A fixed belt idler on a mowing deck is held by one long M8 bolt. The bolt passes down through the idler's hub, a 3 mm brace plate and the deck's 2 mm floor into a nut. The brace's underside is 14 mm above the floor's upper face, and this piece fills that gap round the bolt so that the stack can be tightened without bending either sheet. The hub's end face above the brace is 18 mm across. The bolt clamps with about 16 kN, and the belt adds a steady sideways pull and vibration. Grass and water collect here. One is fitted to each of 100,000 mowers a year.

The piece works in compression, so a plain tube is enough: S235, sawn to 14 mm and zinc plated. The length is the one size that matters, because any error in it bends the brace or the floor.

The outside is 18 mm, the same as the hub's end face, so the clamp force runs straight down through the brace and does not dish it. The 9 mm bore passes the M8 bolt with 0.5 mm a side and needs no machining. That leaves π/4 × (18² − 9²) = 191 mm² of steel, and 16 kN gives 84 MPa, well below the 235 MPa yield.

The model, in FreeCAD:

```python
"""Brace spacer."""

import FreeCAD as App
import Part
from FreeCAD import Vector

SHELL = 2
DECK_FLOOR = 176
DECK_TOP = 192


def tube(outer, bore, start, end):
    base = Vector(0, 0, start)
    body = Part.makeCylinder(outer / 2, end - start, base)
    return body.cut(Part.makeCylinder(bore / 2, end - start, base))


BRACE_TUBE = 18, 9, 0, DECK_TOP - DECK_FLOOR - SHELL

result = tube(*BRACE_TUBE)
Part.show(result)
```
